A laser cutter's welded steel bed needs a low member between its rear legs, which also holds two sheets. Datum: the floor sheet's upper face (z = 0), the machine's centre line (x = 0) and the front face of the electrical plate (y = 0, rear positive).

- Legs: inner faces at x = ±341.5, from y = -60.8 to 40.8. Join them rigidly.
- Floor sheet: hangs by two M4 screws from below, at x = ±250, y = -25.4. It lies flat against this member and ends 2 mm from the legs.
- Electrical plate: held by three M4 screws from behind, at x = 0 and ±298, z = 19.05.
- Screws can be reached from outside only.
- Load: 18 kg of plate and switchgear and 13 kg of floor, taken as all on this member.
- Dry workshop with metal dust; 120 a year.

The tie has to span 683 mm, stay straight under 31 kg and offer threads on two faces. I use S235 box tube, 50.8 x 38.1 x 4.76 mm, sawn square so that both ends meet the legs for welding. The welds run along the upper, front and rear edges only: a fillet under the tube would hold the floor sheet off.

With the whole 304 N at mid-span, it bends by 304 x 683³ / (48 x 210,000 x 139,000) = 0.07 mm. The closed section also resists twist from the plate standing against one side.

Nuts inside the tube could not be held, so the wall itself is tapped. At 4.76 mm it gives an M4 thread nearly seven turns. Two holes lie on the centre line of the lower face and three at mid-height of the rear face, all drilled in a jig. The tie is powder coated with the bed after welding, with its threads masked.

The model, in CadQuery:

```python
"""Rear tie. Here y = 0 is the tube's middle, 25.4 in front of the electrical plate's front face; x and z are as in the brief."""

import cadquery as cq

THICK = 4.76
TUBE_W = 127
BED_X = 405
BED_INNER = BED_X - TUBE_W / 2
TIE_W, TIE_H, TIE_WALL, TIE_R = 50.8, 38.1, THICK, 8
PANEL_BOLT = 298
FLOOR_BOLT = 250
half = BED_INNER

bore = (
    cq.Workplane("XY", origin=(0, 0, TIE_H / 2))
    .box(2 * half, TIE_W - 2 * TIE_WALL, TIE_H - 2 * TIE_WALL)
    .edges("|X")
    .fillet(TIE_R - TIE_WALL)
)
floor_holes = (
    cq.Workplane("XY")
    .pushPoints([(-FLOOR_BOLT, 0), (FLOOR_BOLT, 0)])
    .circle(4 / 2)
    .extrude(TIE_WALL)
)
panel_holes = (
    cq.Workplane("XZ", origin=(0, TIE_W / 2, TIE_H / 2))
    .pushPoints([(0, 0), (-PANEL_BOLT, 0), (PANEL_BOLT, 0)])
    .circle(4 / 2)
    .extrude(TIE_WALL)
)

tube = (
    cq.Workplane("XY", origin=(0, 0, TIE_H / 2))
    .box(2 * half, TIE_W, TIE_H)
    .edges("|X")
    .fillet(TIE_R)
    .cut(bore)
    .cut(floor_holes)
    .cut(panel_holes)
)

result = tube
```
